An oil-filled reducer and its servo motor share one axis across a robot's shoulder, and this part joins them and keeps the oil from the motor. With the motor's face at z = 0 and angles from a reference line on which straight down is 150°, the motor has a 50 × 3 pilot and four M5 screws on 70 from 45°, and its 22 mm seal collar runs in a 22 × 32 × 7 shaft seal; the reducer's back is 115 across, with an 83 mm mouth, an O-ring of 86 bore and four M4 threads on 102 from 0°. The shaft turns at up to 6,300 rpm with 6.7 N m at peak, the oil must be drainable through an M6 fitting at the bottom, any leak past the seal must run out before it reaches the motor, and a harness post with an M4 stud 6 long stands at 36.7 radius and 17°.

Motor, seal and reducer must run true to each other, so one disc of 6061 carries all three fits, turned in two chuckings. It is 12 mm thick and 114 across. A 50.02 mm recess takes the motor's pilot, a 32 mm bore the seal, and a spigot of 82.96 × 1.5 enters the reducer's mouth. The flat face outside the spigot presses the O-ring.

The motor's M5 threads are blind, 7 mm deep, so no oil can creep along them. The harness post's M4 is blind as well.

At 160°, almost at the bottom, a 5 mm hole runs through at a radius of 39.5, level with the lowest part of the reducer's mouth, and is tapped M6 from the motor's side for the drain. At 145° a groove 3 wide and 3.5 deep leads from the motor's recess to the rim. Oil that passes the seal runs down it and out, ahead of the motor's own bearing.

CAD program (build123d, mm):

```python
"""Shoulder adapter."""

import math
from collections import namedtuple
from build123d import *

HERE, CENTRE, FAR = Location(), [(0, 0)], 700
Seat = namedtuple("Seat", "points out")
Holes = namedtuple("Holes", "seat d depth tapped fit", defaults=[False, False])  # fit: H7, with a lead-in
Turned = namedtuple("Turned", "start outside inside edge flare cone", defaults=[(), 0.5, 0, None])  # steps are (diameter, up to z); flare: of the bore's upper mouth


def on(frame, z, spots=CENTRE, way=1):
    """Spots on the face at height z of a frame, which looks up (1) or down (-1)."""
    return Seat([(frame * Pos(x, y, z)).position for x, y, *_ in spots], Plane(frame).z_dir * way)


def polar(r, angle):
    return r * math.cos(math.radians(angle)), r * math.sin(math.radians(angle))


def ring(pcd, count, start=0):
    return [polar(pcd / 2, start + 360 * k / count) for k in range(count)]


def pairs(pcd, *angles):
    return [polar(pcd / 2, side * angle) for angle in angles for side in (1, -1)]


PITCH = {3: 0.5, 4: 0.7, 5: 0.8, 6: 1, 8: 1.25, 10: 1.5, 20: 1.5}  # M20 is fine
CLEAR = {3: 3.4, 4: 4.5, 5: 5.5, 6: 6.6, 8: 9, 10: 11}
POST_STUD = 6
LEAD = 0.4  # depth of a seat's lead-in
Motor = namedtuple("Motor", "frame body corner flange pilot pilot_h pcd screws m shaft shaft_l stator brake brake_d encoder encoder_d sockets")
LARGE = Motor(60, 57, 80, 6, 50, 3, 70, 4, 5, 14, 30, 54, 32, 52, 20, 42, (-20, -38))
SEAL = (22, 32, 7)
Gear = namedtuple("Gear", "d flange spots m body depth nose front floor race_z out_z out_d out_spots out_m out_tap eye teeth_d rim cup bore back back_m")
SHOULDER_GEAR = Gear(142, 11, ring(132, 12), 5, 115, 25, 115, 22, 7, 14.5, 25, 97, pairs(80, *range(20, 180, 20)), 6, 11, 60, 81, -22, 33, 14, ring(102, 4), 4)
ADAPTER_T = 12
PIVOT_POST = (35, 11)
WEEP_W = 3
WEEP_DEPTH = 3.5
SHOULDER_WEEP = 145
DRAIN_M = 6
DRAIN_SPOT = polar(39.5, 160)


def toward(frame, z0, z1):
    plane = Plane(frame).offset(z0)
    return plane if z1 > z0 else Plane(plane.origin, plane.x_dir, -plane.z_dir)


def rod(frame, d, z0, z1, taper=0):
    """A round bar along a frame's z axis; it is d across at z0, and narrows from there by taper."""
    plane = toward(frame, z0, z1)
    if taper:
        return Solid.make_cone(d / 2, d / 2 - abs(z1 - z0) * math.tan(math.radians(taper)), abs(z1 - z0), plane)
    return Solid.make_cylinder(d / 2, abs(z1 - z0), plane)


def pad(frame, w, h, r, z0, z1, taper=0):
    """The same for a rectangle with round corners."""
    with BuildPart() as part:
        with BuildSketch(toward(frame, z0, z1)):
            RectangleRounded(w, h, r) if r else Rectangle(w, h)
        extrude(amount=abs(z1 - z0), taper=taper)
    return part.part.solid()


def run_out(m):
    """How much deeper than its thread a tapped hole is drilled."""
    return 3 * PITCH[m]


def drill(*sets):
    """Cuts sets of holes into the piece that is being built."""
    tools = []
    for holes in sets:
        for point in holes.seat.points:
            frame = Plane(point, z_dir=holes.seat.out).location
            tools.append(rod(frame, holes.d, 0, -holes.depth))
            if holes.fit:
                tools.append(rod(frame, holes.d + 2 * LEAD, 0, -2 * LEAD, 45))
            if holes.tapped:
                tools.append(rod(frame, holes.d - PITCH[holes.d], -holes.depth, -holes.depth - run_out(holes.d)))
    add(tools, mode=Mode.SUBTRACT)


def lead_in(size, z, cone):
    """Rise and length of the chamfer at z, or of the cone that takes its place."""
    if cone and cone.z == z and size > 0:
        return cone.rise, cone.rise / math.tan(math.radians(cone.angle))
    return size, size


def contour(piece, inside=False):
    """Radius and z along the outside or the bore of a turned piece, with a lead-in chamfer at every edge."""
    steps, way, cone = (piece.inside, -1, None) if inside else (piece.outside, 1, piece.cone)
    points, z0 = [], piece.start
    for k, (d, z1) in enumerate(steps):
        a, b = (min(piece.edge, way * (d - steps[j][0]) / 2) if 0 <= j < len(steps) else piece.edge for j in (k - 1, k + 1))
        if inside and piece.flare and z1 == top(piece):
            b = piece.flare
        (a, a_long), (b, b_long) = lead_in(a, z0, cone), lead_in(b, z1, cone)
        points += [(d / 2 - way * a, z0), (d / 2, z0 + a_long)] if a > 0 else [(d / 2, z0)]
        points += [(d / 2, z1 - b_long), (d / 2 - way * b, z1)] if b > 0 else [(d / 2, z1)]
        z0 = z1
    return [p for p, q in zip(points, [(0, FAR)] + points) if math.dist(p, q) > 1e-6]


def top(piece):
    return piece.outside[-1][1]


def turn(piece):
    """Revolves a turned piece's section into the piece that is being built."""
    spin(contour(piece) + (contour(piece, True)[::-1] or [(0, top(piece)), (0, piece.start)]))


def spin(points, mode=Mode.ADD):
    with BuildSketch(Plane.XZ) as sketch:
        Polygon(*points, align=None)
    revolve(sketch.sketch.faces(), Axis.Z, mode=mode)


def motor_spots(motor):
    return ring(motor.pcd, motor.screws, 45)


def adapter(gear):
    return Turned(0, [(gear.body - 1, ADAPTER_T), (gear.teeth_d + 1.96, ADAPTER_T + 1.5)], [(LARGE.pilot + 0.02, LARGE.pilot_h + 0.5), (SEAL[1], 11), (SEAL[1] - 2, ADAPTER_T + 1.5)])


def adapter_holes(gear):
    return [Holes(on(HERE, 0, gear.back, -1), CLEAR[gear.back_m], ADAPTER_T + 1), Holes(on(HERE, 0, motor_spots(LARGE), -1), LARGE.m, 7, True),
            Holes(on(HERE, 0, [PIVOT_POST], -1), 4, POST_STUD + 1, True)]


def weep_groove(gear, angle):
    return pad(Rot(0, 0, angle) * Pos(gear.body / 4, 0), gear.body / 2, WEEP_W, 0, 0, WEEP_DEPTH)


DRAIN_HOLES = [Holes(on(HERE, 0, [DRAIN_SPOT], -1), DRAIN_M, 10.5, True), Holes(on(HERE, 0, [DRAIN_SPOT], -1), DRAIN_M - PITCH[DRAIN_M], ADAPTER_T + 3)]
piece = adapter(SHOULDER_GEAR)
holes = adapter_holes(SHOULDER_GEAR) + DRAIN_HOLES
cuts = [weep_groove(SHOULDER_GEAR, SHOULDER_WEEP)]

with BuildPart() as part:
    turn(piece)
    if holes:
        drill(*holes)
    if cuts:
        add(cuts, mode=Mode.SUBTRACT)

result = part.part
```
